The back of a robot's head needs a removable cover, 100 a year. Positions are from the head's vertical turning axis and the cover's lower edge.

- The outside continues the head's rounded form: 160 mm wide at its widest, 150 mm from lower edge to crown, 96 mm behind the axis at the furthest.
- The cover begins 14 mm behind the axis. In front of it and below it the head's frame is flush with its outside.
- A lip of that frame, 6 mm wide, lies under the edges, 2.1 mm below the outer surface.
- Two M3 screws with 5.5 mm heads go in from behind, 52 mm either side of the middle and 13 mm up. They tighten on a support fixed inside the cover.
- It should be light, since the neck turns it, and stand handling by a technician.
- Visible, indoors.

This is a large, thin, smooth skin with no fine detail, which suits a vacuum-formed sheet. One simple mould serves 100 a year, and the surface needs less work before painting than a printed one. ABS forms and paints well.

The wall is drawn 2 mm thick, which leaves 0.1 mm over the frame's lip. Forming alone does not give that. The sheet stretches to about twice its area, from some 210 cm² across the mould's mouth to 450 cm², so a sheet 4 mm thick ends at 1.9 mm on average, thicker near the front edge and thinner at the back. The mould is therefore a hollow one, which shapes the outside and keeps the cover flush with its neighbours. The router then takes the inside down to 2 mm wherever it is thicker over the lip or the support.

The parting lines help the forming. Behind the front edge the head only becomes narrower, so the shell comes out of its hollow mould straight forward with no undercut. Both edges lie in flat planes, which a router trims easily.

There are only two holes. They are 7 mm wide, so the 5.5 mm screw heads pass right through and tighten on the support inside. The thin skin is therefore never clamped under a screw head, where it could crack.

CAD program (CadQuery, mm):

```python
"""Head shell. The head turns about x = y = 0, and y points to its back; z counts from the floor under the robot, so the cover's lower edge is at z = 1600."""

import math
import cadquery as cq

FACE_T = 2
NAPE_Y = 14
NAPE_Z = 1600
NAPE_SCREWS = ((-52, 1613), (52, 1613))
HEAD = ((1528, -52, 52, -58, 54, 2.1), (1538, -55, 55, -69, 57, 2.2), (1552, -60, 60, -79, 61, 2.3), (1569, -65, 65, -86, 68, 2.4), (1601, -74, 74, -92, 82, 2.4), (1634, -79, 79, -95, 93, 2.4),
        (1660, -80, 80, -95, 96, 2.4), (1685, -77, 77, -90, 93, 2.4), (1715, -67, 67, -77, 80, 2.3), (1731, -55, 55, -62, 65, 2.2), (1743, -37, 37, -41, 44, 2.1), (1748, -21, 21, -23, 25, 2), (1750, -5, 5, -5, 6, 2))


def section(row, count=28):
    """Points at even steps round a row (z, x0, x1, y0, y1, n), from the middle of its back; n: 2 an ellipse, 3 full, 5 nearly square."""
    z, x0, x1, y0, y1, n = row
    turns = [math.tau * k / 720 for k in range(721)]
    reach = [(abs(math.sin(t)) ** n + abs(math.cos(t)) ** n) ** (-1 / n) for t in turns]
    fine = [((x0 + x1) / 2 - (x1 - x0) / 2 * r * math.sin(t), (y0 + y1) / 2 + (y1 - y0) / 2 * r * math.cos(t)) for t, r in zip(turns, reach)]
    run = [0]
    for a, b in zip(fine, fine[1:]):
        run.append(run[-1] + math.dist(a, b))
    points, i = [], 0
    for k in range(count):
        s = run[-1] * k / count
        while run[i + 1] <= s:
            i += 1
        t = (s - run[i]) / (run[i + 1] - run[i])
        points.append(cq.Vector(*(a + (b - a) * t for a, b in zip(fine[i], fine[i + 1])), z))
    return points


def even(rows, pace):
    """Rows at even steps, on curves that pass through the given ones and never overshoot them."""
    steps = [math.hypot(b[0] - a[0], max(abs(v - u) for u, v in zip(a[1:5], b[1:5]))) for a, b in zip(rows, rows[1:])]
    rates = [[(v - u) / h for u, v in zip(a, b)] for a, b, h in zip(rows, rows[1:], steps)]
    slopes = [rates[0], *([2 * p * q / (p + q) if p * q > 0 else 0 for p, q in zip(a, b)] for a, b in zip(rates, rates[1:])), rates[-1]]
    out, count = [], max(round(sum(steps) / pace), 8)
    for i in range(count):
        s, k = i * sum(steps) / (count - 1), 0
        while k < len(steps) - 1 and s > steps[k]:
            s, k = s - steps[k], k + 1
        t, h = s / steps[k], steps[k]
        out.append([(1 + 2 * t) * (1 - t) ** 2 * a + t * (1 - t) ** 2 * h * p + t * t * (3 - 2 * t) * b + t * t * (t - 1) * h * q for a, b, p, q in zip(rows[k], rows[k + 1], slopes[k], slopes[k + 1])])
    return out


def skin(rows, wall=0, pace=18):
    """A smooth solid through rows (z, x0, x1, y0, y1, n), or the room that lies `wall` inside it."""
    grid, wires = [section(row) for row in even(rows, pace)], []
    for i, ring in enumerate(grid):
        below, above = grid[max(i - 1, 0)], grid[min(i + 1, len(grid) - 1)]
        points = [p - (ring[(k + 1) % len(ring)] - ring[k - 1]).cross(above[k] - below[k]).normalized() * wall for k, p in enumerate(ring)]
        if i in (0, len(grid) - 1):
            level = sum(q.z for q in points) / len(points)
            points = [cq.Vector(p.x, p.y, level) for p in points]
        wires.append(cq.Wire.assembleEdges([cq.Edge.makeSpline(points, periodic=True, parameters=list(range(len(points) + 1)))]))
    return cq.Workplane(obj=cq.Solid.makeLoft(wires))


nape_region = cq.Workplane("XY", origin=(0, NAPE_Y, NAPE_Z)).box(200, 150 - NAPE_Y, 1800 - NAPE_Z, centered=(True, False, False))
screw_holes = cq.Workplane("XZ").pushPoints(NAPE_SCREWS).circle(7 / 2).extrude(-150)

shell = (
    skin(HEAD, 0, 16)
    .intersect(nape_region)
    .cut(skin(HEAD, FACE_T, 16))
    .cut(screw_holes)
)

result = shell
```
